A desk motor has one coil without iron, which pulls magnets past from above, their south poles facing it; 1,000 are needed a year. It sits on a plastic bobbin with a 13.2 mm hub, 13.5 mm between 25 mm flanges, and two 1.2 mm slots in the lower flange, 20° to each side of straight back, that lead to 0.7 mm holes in the 1.6 mm board below, at 14.5 mm radius. Seen from above with the rear at the top, the left hole is plus; the supply is 5 V and gives 1 A at most.

The current limit sets the resistance: at least 5 Ω. Enamelled copper wire of 0.315 mm, 0.35 mm over the enamel, lies 36 turns to a layer at 0.37 mm pitch, which takes 13.3 of the 13.5 mm. Twelve layers reach 21.6 mm across and stay 1.7 mm inside the flanges' edge. The length is 432 × π × 17.4 mm = 23.6 m, which makes 5.2 Ω and 0.96 A.

An even number of layers brings the wire back to the bottom, so both ends leave through the lower flange. The inner end goes to plus and the turns run anticlockwise from above, which puts a north pole on top and attracts the magnets.

The wire is wound straight onto the bobbin. Each end drops into its slot, runs out along it, bends down through the board and stands out 1 mm below, tinned for soldering.

The model, in CadQuery:

```python
"""Winding. The layers as one ring, with the turns of the outer layer on it, and both ends."""

import cadquery as cq

FLANGE_T = 1.2
BOBBIN_H = 15.9
HUB_D, HUB_ROUND = 13.2, 0.25
WIRE_D = 0.35
WIRE_PITCH, LAYER_TURNS = 0.37, 36
LAYERS = 12
WINDING_D = HUB_D + 2 * LAYERS * WIRE_D
WINDING_H = BOBBIN_H - 2 * FLANGE_T
TAIL_ANGLES, TAIL_R, TAIL_Z, TAIL_BEND = (110, 70), 14.5, 0.3, 0.5  # inner end, outer end
BOARD_T = 1.6
LEAD_OUT = 1


def make_tail(radius):
    """An end of the winding: down into its slot, out along it, and through the board."""
    path = (
        cq.Workplane("XZ")
        .moveTo(radius, FLANGE_T + WIRE_D)
        .lineTo(radius, TAIL_Z + TAIL_BEND)
        .tangentArcPoint((TAIL_BEND, -TAIL_BEND))
        .lineTo(TAIL_R - TAIL_BEND, TAIL_Z)
        .tangentArcPoint((TAIL_BEND, -TAIL_BEND))
        .lineTo(TAIL_R, -BOARD_T - LEAD_OUT)
        .wire()
    )
    return (
        cq.Workplane("XY", origin=(radius, 0, FLANGE_T + WIRE_D))
        .circle(WIRE_D / 2)
        .sweep(path)
    )


hub, outer_layer = HUB_D / 2, (WINDING_D - WIRE_D) / 2
top = FLANGE_T + WINDING_H

section = (
    cq.Workplane("XZ")
    .moveTo(hub + HUB_ROUND, FLANGE_T)
    .lineTo(outer_layer, FLANGE_T)
)
for i in range(LAYER_TURNS):
    z = BOBBIN_H / 2 + (i - (LAYER_TURNS - 1) / 2) * WIRE_PITCH
    section = section.lineTo(outer_layer, z - WIRE_D / 2).threePointArc(
        (outer_layer + WIRE_D / 2, z), (outer_layer, z + WIRE_D / 2)
    )
section = (
    section.lineTo(outer_layer, top)
    .lineTo(hub + HUB_ROUND, top)
    .tangentArcPoint((-HUB_ROUND, -HUB_ROUND))
    .lineTo(hub, FLANGE_T + HUB_ROUND)
    .tangentArcPoint((HUB_ROUND, -HUB_ROUND))
    .close()
)

winding = section.revolve(360, (0, 0, 0), (0, 1, 0))
for radius, angle in zip((hub + WIRE_D, outer_layer - 0.7 * WIRE_D), TAIL_ANGLES):
    winding = winding.union(make_tail(radius).rotate((0, 0, 0), (0, 0, 1), angle))

result = winding
```
